- Joins a reducer's output to a turntable's faceplate.
- Datum: table axis and the reducer's output face; angles from +X.
- Output flange: 180 mm across; nine M12 threads on 142 mm, from 20 degrees, 22 mm deep; a 10 mm dowel on the same circle at 40 degrees. Hardened washers are used.
- Centring: a 99.97 mm round head stands up through the middle.
- Above: a flat insulating disc, then the faceplate. Its eighteen M12 screws are on 320 mm, from 0 degrees, and reach 20.5 mm into this part; a 10 mm insulating dowel is glued in at (0, 160).
- Room: fixed brush holders begin 180 mm from the axis; the reducer's housing lies 5 mm below the output face. Height up to 30 mm.
- Loads: 2,450 N m torque, 981 N m tilt, 5.6 kN down.
- 10 a year.

Torque passes by friction, so the contact faces stay unpainted. Nine class 12.9 screws at 55 kN hold 9 x 55,000 x 0.071 x 0.12 = 4,200 N m, against 2,450. Such screws press hard under their washers, which favours C45 over mild steel.

The heads must not touch the insulating disc. Washer and head take 14.5 mm, so the counterbores are 26 mm wide and 15 mm deep. In a 25 mm plate that leaves 10 mm under them, and the faceplate screws get their full 20.5 mm of thread.

The outside is 350 mm: 15 mm beyond the faceplate's screw circle, and 5 mm clear of the brush holders. At the output flange's edge, tilt and weight bend the plate to about 21 MPa.

A plate blank is faced on both sides, bored to 100 mm with lead-ins, drilled and tapped, then blackened.

CAD program (CadQuery, mm):

```python
"""Hub. Its upper face lies on z = 0, and its lower face, at z = -25, on the reducer's output face.

Nine screws of class 12.9, at 55 kN on hardened washers, hold 4200 N m on its bare face.
"""

import math
import cadquery as cq

BREAK, LEAD_IN = 0.5, 1  # broken edges and lead-in chamfers
SLIP = 0.03  # goes onto the diameter of the insulating dowel's hole
FACE_PCD = 320
FACE_N = 18
FACE_M = 12
PILOT_D = 100  # H7 bore of hub and faceplate
HUB_D, HUB_T, HUB_CBORE = 350, 25, (26, 15)  # DIN 974, for M12 with a washer
DOWEL_D = 10
DOWEL_SLIP = 10.2
FACE_DOWEL = (0, FACE_PCD / 2)
OUT_PCD = 142
OUT_N = 9
OUT_M = 12
OUT_ANGLE = 20
OUT_DOWEL_ANGLE = 40
CLEARANCE = {2.5: 2.9, 4: 4.5, 5: 5.5, 6: 6.6, 8: 9, 10: 11, 12: 13.5, 20: 22}  # ISO 273 medium


def circle_points(pcd, count=1, first=0):
    angles = [math.radians(first + 360 * k / count) for k in range(count)]
    return [(pcd / 2 * math.cos(a), pcd / 2 * math.sin(a)) for a in angles]


FACE_SCREWS = circle_points(FACE_PCD, FACE_N)
OUT_SCREWS = circle_points(OUT_PCD, OUT_N, OUT_ANGLE)
OUT_DOWEL = circle_points(OUT_PCD, 1, OUT_DOWEL_ANGLE)[0]
HUB_DOWELS = [(FACE_DOWEL, DOWEL_D + SLIP), (OUT_DOWEL, DOWEL_SLIP)]


def turned(*corners):
    """The solid that a closed outline of (radius, z) sweeps about Z."""
    return cq.Workplane("XZ").polyline(corners).close().revolve(360, (0, 0), (0, 1))


def chamfered_bore(d, thickness, size):
    """Goes down from z = 0 through a plate, with a lead-in at each mouth."""
    r = d / 2
    return turned((0, 0), (r + size, 0), (r, -size), (r, size - thickness), (r + size, -thickness), (0, -thickness))


def faced_disc(outside, bore, thickness):
    return (
        cq.Workplane("XY")
        .circle(outside / 2)
        .circle(bore / 2)
        .extrude(-thickness)
        .edges("%CIRCLE")
        .chamfer(LEAD_IN)
    )


hub = (
    faced_disc(HUB_D, PILOT_D, HUB_T)
    .faces(">Z")
    .workplane(origin=(0, 0, 0))
    .pushPoints(OUT_SCREWS)
    .cboreHole(CLEARANCE[OUT_M], *HUB_CBORE)
    .pushPoints(FACE_SCREWS)
    .hole(FACE_M)
)
for (x, y), d in HUB_DOWELS:
    hub = hub.cut(chamfered_bore(d, HUB_T, BREAK).translate((x, y, 0)))

result = hub
```
